Carries a twin brush holder beside a motor's commutator and takes its current to the cables.

- Datum: the arm's root end and its centre line, parallel to the shaft.
- Root: a moulded socket 12.2 mm square and 4 deep, with an M6 screw on the centre line reaching 11.3 mm into the arm.
- Holder: lies on a flat 6 mm outward of the centre line, from 43 to 95 mm along. Two M5 screws at 57.5 and 80.5 mm, 1 mm to the side.
- Up to two M6 cable lugs, 11 mm wide, on the same flat.
- Commutator risers start 97 mm from the root.
- 27.5 A, or 44 A for 15 s. Two brush springs push the holder outward with 9 N in all.
- Warm air with carbon dust. 4,000 a year.

The arm is conductor and bracket in one, so it is brass. C360 cuts and taps cleanly, and 12 mm square bar fits the socket as bought, which leaves sawing, drilling and tapping.

The square root stops the arm turning in its socket, so one M6 screw holds it; the end thread is 13 mm deep for 11.3 mm of screw. At 95 mm long, the arm supports the holder to its end and stays 2 mm short of the risers.

Lug threads sit at 22 and 36 mm: two 11 mm lugs lie side by side with 3 mm between them, clear of the holder. The M6 holes leave 72 mm² of metal, so 27.5 A is 0.4 A/mm². The 9 N acts 47 mm beyond the first hole and bends that section to only 3 MPa, so the brushes keep their line.

CAD program (FreeCAD, mm):

```python
"""Brush arm."""

import FreeCAD as App
import Part
from FreeCAD import Vector

COARSE = {3: 0.5, 4: 0.7, 5: 0.8, 6: 1, 8: 1.25, 10: 1.5, 12: 1.75, 16: 2}

BRUSH_ZS = (-11.5, 11.5)
BRUSH_X = -527
ARM, ARM_AT, ARM_LENGTH, ARM_X, ARM_TAP = 12, (22, 70), 95, -596, 13
ARM_LUG_ZS = (22, 36)
HOLDER_SCREWS = [(ARM_AT[0] + 1, z) for z in BRUSH_ZS]


def holes(shape, places, direction, diameter, depth):
    return shape.cut([Part.makeCylinder(diameter / 2, depth, place, direction) for place in places])


def tap_drill(thread):
    return round(thread - COARSE[thread], 1)


def tapped(shape, places, direction, thread, depth):
    """Blind tapped holes, drilled three pitches deeper."""
    shape = holes(shape, places, direction, thread, depth)
    return holes(shape, places, direction, tap_drill(thread), depth + 3 * COARSE[thread])


ARM_HOLDER_HOLES = [(BRUSH_X - ARM_X + z, x - ARM_AT[0]) for x, z in HOLDER_SCREWS]

arm = Part.makeBox(ARM, ARM, ARM_LENGTH, Vector(-ARM / 2, -ARM / 2, 0))
inward = Vector(0, -1, 0)
arm = holes(arm, [Vector(x, ARM / 2, z) for z, x in ARM_HOLDER_HOLES], inward, 5, ARM)
arm = holes(arm, [Vector(0, ARM / 2, z) for z in ARM_LUG_ZS], inward, 6, ARM)
arm = tapped(arm, [Vector(0, 0, 0)], Vector(0, 0, 1), 6, ARM_TAP)

result = arm
Part.show(result)
```
